Each of the mast's four stays ends at the deck on a fitting like this, 120 a year. The stay's lower fork has a 4.5 mm gap and an M5 pin. Datum: the point on the deck straight below that pin. The pin lies 24 mm up. The stay leans 41 degrees from upright toward the mast and pulls with up to 750 N, including its pretension. Two M6 screws go down into nuts under the deck, which is 4 mm plastic on 9 mm plywood. The screws stand 22 mm apart, in a line parallel to the stay's upright plane and 21 mm to one side of it. Half of the fittings have the mast on their left and half on their right; one shape for all, please. It is constantly wet with seawater.

The lug should stand in the plane of the pull, so that the stay doesn't bend it sideways. One strip of 4 mm stainless 316, cut by laser and folded once, gives an upright for the fork and a foot for the screws. It is alike about its middle, so it serves with the mast on either hand.

The upright is 42 mm wide at its base and narrows to a 9 mm radius round the 5.2 mm pin hole, which leaves the fork free to swing. The foot reaches 32 mm from the upright's centre and has two 6.6 mm holes.

The foot is the weak place. The upward part of the pull, 566 N, acts 21 mm from the screws. That is 11.9 N m across 28.8 mm of metal between and beside the holes, or about 155 MPa in bending against a yield of 205. That would hold if both halves of the foot shared the load, but they don't. The level part of the pull, 492 N at 24 mm up, tilts the fitting: the line of the pull meets the deck 20.9 mm from the datum, on the side away from the mast, and the screw on that side stands at only 11 mm. So the fitting tips on its edge toward the mast, 21 mm from the middle, and the half of the foot away from the mast holds 566 x 41.9 / 32 = 741 N, more than the whole upward pull. At 21 mm from the screw that is 15.6 N m across 14.4 mm of metal, or about 405 MPa. Alone, the foot would yield at full pull, with a stress twice as high as it may bear. So the foot is made to lie under a clamp plate of the same steel, which spreads the hold of the screw heads: 42 x 22 x 6 mm, flush with the foot's end, with the same two holes along its middle. The plate is a loose piece of its own, so the program below leaves it out. The deck's designer is asked for one with each fitting, bedded in sealant because stainless steel pits in wet gaps, and for screws 5 mm longer, M6 x 25. These end 2 mm below the plywood, and so still run through the whole of a tee nut, whose barrel sits in the wood and whose flange is 1.5 mm thick. No stay may be rigged to a fitting without its plate. Even if that plate takes the whole 15.6 N m on one half, it sees about 180 MPa, and the foot at the plate's edge, 10 mm from the upright's centre, about 132 MPa. Tumbling and passivating remove burrs and iron that would start rust.

CAD program (build123d, mm):

```python
"""Chainplate."""

import math
from build123d import *

LUG_T, LUG_BEND, PIN_HOLE = 4, 4, 5.2
CHAIN_W, CHAIN_PIN_Z, CHAIN_BOLT_Y, CHAIN_PITCH, CHAIN_FOOT = 42, 24, 21, 22, 32
CUT = Mode.SUBTRACT
CLEAR = {3: 3.4, 4: 4.5, 5: 5.5, 6: 6.6, 8: 9, 10: 11, 12: 13}


def sin(a):
    return math.sin(math.radians(a))


def cos(a):
    return math.cos(math.radians(a))


def bend_section(start, heading, legs, thickness, radius):
    """The side view of a bent strip as a sketch: legs are flat lengths with the bend angles between them, along its middle."""
    with BuildSketch() as sketch:
        with BuildLine():
            point = Vector(*start)
            for k, leg in enumerate(legs):
                way = Vector(cos(heading), sin(heading))
                if k % 2:
                    point, heading = JernArc(point, way, radius + thickness / 2, leg) @ 1, heading + leg
                else:
                    point = Line(point, point + way * leg) @ 1
        trace(line_width=thickness)
    return sketch.sketch


CHAIN_SHOULDER = 14


def chainplate_lug():
    """The upright of a chainplate above its shoulder, in x and z."""
    with BuildSketch() as lug:
        with BuildLine():
            Polyline((CHAIN_W / 2, CHAIN_SHOULDER), (CHAIN_W / 2, CHAIN_SHOULDER - 1), (-CHAIN_W / 2, CHAIN_SHOULDER - 1), (-CHAIN_W / 2, CHAIN_SHOULDER))
            for side in (1, -1):
                Line((side * CHAIN_W / 2, CHAIN_SHOULDER), (side * 9 * sin(53), CHAIN_PIN_Z + 9 * cos(53)))
            RadiusArc((-9 * sin(53), CHAIN_PIN_Z + 9 * cos(53)), (9 * sin(53), CHAIN_PIN_Z + 9 * cos(53)), 9)
        make_face()
        with Locations((0, CHAIN_PIN_Z)):
            Circle(PIN_HOLE / 2, mode=CUT)
    return lug.sketch


corner = LUG_BEND + LUG_T
with BuildPart() as plate:
    extrude(Plane.YZ * bend_section((CHAIN_FOOT, LUG_T / 2), 180, (CHAIN_FOOT + LUG_T / 2 - corner, -90, CHAIN_SHOULDER - corner), LUG_T, LUG_BEND), CHAIN_W / 2, both=True)
    extrude(Plane.XZ * chainplate_lug(), LUG_T / 2, both=True)
    with Locations(*[(s * CHAIN_PITCH / 2, CHAIN_BOLT_Y) for s in (1, -1)]):
        Hole(CLEAR[6] / 2)

result = plate.part  # the clamp plate on its foot, 42 x 22 x 6, is a piece of its own
```
